- Hollow arm between a robot's elbow and wrist; two nested drive shafts turn inside it.
- Root face, 0: a reducer output with a 70 mm spigot, 5 high, an O-ring of 100 mm bore in its face, twelve M8 threads on a 144 mm circle, the first at 15°, and a hole at 30°, 72 from the axis, for a 6 mm pin that is pressed into the arm. With the joint at zero, a mark on the reducer's case stands at 0°, and one on the arm's rim must line up with it.
- Far face, 632: the wrist's 130 mm neck, held by eight M8 screws on a 112 mm circle, 14° either side of the quarter lines, with a 6 mm pin at 0°, 56 from the axis. An 80 mm pilot enters 5.8 mm and keeps the bearing in. Oil must not pass the joint.
- The outer shaft, 40 mm, has a 62 × 14 bearing at 612 to 626, and a 55 × 7 seal inside each end.
- Two conduit clamps on the 0° side at 420 and 500, 70 from the axis, each with two M6 screws 20 apart lengthwise.
- Peak load at the root: 1,900 N m bending, 550 N m twist. Every kilogram loads the joints behind.
- 3,000 a year.

Weight out here costs torque at every joint behind it, so this is a thin aluminium tube: 122 mm outside, 8 mm wall. Next to the root flange, bending gives 1,900,000 / 76,700 = 25 MPa and twist adds 4, which A356 carries easily.

At 3,000 a year a steel die pays. Gravity casting allows a sand core, and the core makes the room wider than the 49 mm holes at both ends. Those narrower ends leave metal for the seals and the bearing.

The root grows to 164 mm to take the M8 circle. Its collar is faced at 42 mm, where the screw heads sit beside the tube. The far end swells gently to 130 mm to match the neck.

Both ends are faced and bored after casting. The far one gets the 80 mm pilot, a slightly tight bearing seat, eight threads and an O-ring groove inside the screws. Two cast pads carry the conduit clamps, as the 8 mm wall alone is too thin for their 12 mm threads.

The model, in CadQuery:

```python
"""Forearm."""

import math
import cadquery as cq


def polar(radius, angle):
    return radius * math.cos(math.radians(angle)), radius * math.sin(math.radians(angle))


PITCH = {6: 1, 8: 1.25}
TAP_DRILL = {6: 5, 8: 6.8}
CLEARANCE = {8: 9}
SHAFT_SEAL = (40, 55, 7)
FACE_CORD, FACE_GROOVE = 2.5, (3.4, 1.9)  # O-rings between faces; width and depth of their grooves
SMALL_DOWEL, DOWEL_ROOM = (6, 12), 0.5
HARD_WASHER = (8.4, 15, 1.6)  # ISO 7092, 300 HV, under screws that bear on aluminium
ZERO_MARK = (3, 1)  # d and depth; at an axis's zero its two marks stand in line, which finds the motor's turn; the encoder gives the rest
DRILL_POINT, JIG_POINT = 140, 118
PRESS = 0.03
LEAD_IN = 0.8
STOCK, DRAFT = 3, 2  # on castings
FOREARM_REACH = 1016
J4_SPIGOT, J4_CIRCLE = 70, 144
J4_FACE = 226
NECK = 158  # from the wrist centre back to the forearm's end
FOREARM_LENGTH = FOREARM_REACH - NECK - J4_FACE
FOREARM_ROOT, FOREARM_D, FOREARM_END, FOREARM_WALL = 164, 122, 130, 8
FOREARM_COLLAR, FOREARM_SEAT = 42, 128
FOREARM_ROOT_WALL, FOREARM_END_WALL = (49, 22), (49, 32)  # cored hole and thickness
FOREARM_RING = 88
# Machined bores: z of the mouth, diameter, depth along z
FOREARM_SEATS = [
    (0, J4_SPIGOT, 6),
    (6, SHAFT_SEAL[1], SHAFT_SEAL[2]),
    (FOREARM_LENGTH, 80, -6),
    (FOREARM_LENGTH - 6, 62 - PRESS, -14),
    (FOREARM_LENGTH - 20, SHAFT_SEAL[1], -SHAFT_SEAL[2] - 1),
]
PAD, PAD_FACE, FOREARM_PADS = (22, 40, 8), FOREARM_D / 2 + 9, (420, 500)  # for the conduits' supports
NECK_FLANGE = 15
NECK_POINTS = [polar(56, a + b) for a in range(0, 360, 90) for b in (-14, 14)]


def spun(corners):
    """Revolves corners (r, z, radius) about Z."""
    sketch = cq.Sketch().polygon([c[:2] for c in corners + corners[:1]])
    for r, z, radius in (c for c in corners if len(c) > 2):
        sketch = sketch.vertices(cq.selectors.NearestToPointSelector((r, z, 0))).fillet(radius).reset()
    return cq.Workplane("XZ").placeSketch(sketch).revolve(360, (0, 0, 0), (0, 1, 0))


def holes(face, points, corners):
    """Cutters for round holes of the profile corners (r, z) at each point of a face."""
    cutter = spun(corners).val()
    return face.pushPoints(points).eachpoint(lambda place: cutter.moved(place), True)


def tapped(face, points, size, length, grip):
    r, core = size / 2, TAP_DRILL[size] / 2
    thread_depth = math.ceil(length - grip + 1.5 * PITCH[size])
    drill_depth = math.ceil(thread_depth + 2 * PITCH[size])
    point = core / math.tan(math.radians(DRILL_POINT / 2))
    return holes(face, points, [(0, 0), (r, 0), (r, -thread_depth), (core, -thread_depth), (core, -drill_depth), (0, -drill_depth - point)])


def doweled(face, place):
    """The hole for the dowel that clocks a screwed joint, on either side of its face."""
    r, depth = SMALL_DOWEL[0] / 2, SMALL_DOWEL[1] / 2 + DOWEL_ROOM
    point = depth + r / math.tan(math.radians(DRILL_POINT / 2))
    return holes(face, [place], [(0, -point), (r, -depth), (r, depth), (0, point)])


root, tube, end, top = FOREARM_ROOT / 2, FOREARM_D / 2, FOREARM_END / 2, FOREARM_LENGTH
root_face = cq.Workplane("XY")
end_face = cq.Workplane("XY", origin=(0, 0, top))

# Outside
forearm = spun([
    (0, 0), (root, 0), (root, FOREARM_COLLAR - 12), (root - 2, FOREARM_COLLAR - 9), (root - 2, FOREARM_COLLAR + 1.5),
    (tube, FOREARM_COLLAR + 5, 3), (tube, top - 190, 300), (end, top - 96, 300), (end, top), (0, top),
])
length, width, radius = PAD
pad = cq.Sketch().rect(length + 2, width + 2).vertices().fillet(radius + 1)
for z in FOREARM_PADS:
    forearm = forearm.union(cq.Workplane("YZ", origin=(PAD_FACE - 14, 0, z)).placeSketch(pad).extrude(14, taper=2 * DRAFT))

# Cored room
bore = tube - FOREARM_WALL
(root_hole, root_wall), (end_hole, end_wall) = FOREARM_ROOT_WALL, FOREARM_END_WALL
forearm = forearm.cut(spun([
    (0, -1), (root_hole / 2, -1), (root_hole / 2, root_wall), (bore, root_wall, 12),
    (bore, top - end_wall, 10), (end_hole / 2, top - end_wall), (end_hole / 2, top + 1), (0, top + 1),
]))

# Machined bores
for z, d, depth in FOREARM_SEATS:
    r, lead = d / 2, math.copysign(LEAD_IN, depth)
    forearm = forearm.cut(spun([(0, z), (r + LEAD_IN, z), (r, z + lead), (r, z + depth), (0, z + depth)]))

# The back of the flange, faced for its screws' heads
forearm = forearm.cut(
    cq.Workplane("XY", origin=(0, 0, FOREARM_COLLAR)).circle(FOREARM_SEAT / 2 + 24).circle(FOREARM_SEAT / 2).extrude(6)
)

# Screws and dowels of the two joints
forearm = forearm.cut(
    root_face.polarArray(J4_CIRCLE / 2, 15, 360, 12).circle(CLEARANCE[8] / 2).extrude(FOREARM_COLLAR + HARD_WASHER[2])
)
forearm = forearm.cut(tapped(end_face, NECK_POINTS, 8, 35, NECK_FLANGE + HARD_WASHER[2]))
forearm = forearm.cut(doweled(root_face, polar(J4_CIRCLE / 2, 30)))
forearm = forearm.cut(doweled(end_face, (56, 0)))

# O-ring groove
groove_width, groove_depth = FACE_GROOVE
groove = (FOREARM_RING + FACE_CORD) / 2
forearm = forearm.cut(
    end_face.circle(groove + groove_width / 2).circle(groove - groove_width / 2).extrude(-groove_depth)
)

# Zero mark
r, depth = ZERO_MARK[0] / 2, ZERO_MARK[1]
point = r / math.tan(math.radians(JIG_POINT / 2))
forearm = forearm.cut(
    holes(cq.Workplane("YZ", origin=(root, 0, 6)), [(0, 0)], [(0, STOCK), (0, -depth - point), (r, -depth), (r, STOCK)])
)

# Threads in the pads
for z in FOREARM_PADS:
    forearm = forearm.cut(tapped(cq.Workplane("YZ", origin=(PAD_FACE, 0, z)), [(0, 10), (0, -10)], 6, 16, 6))

result = forearm
```
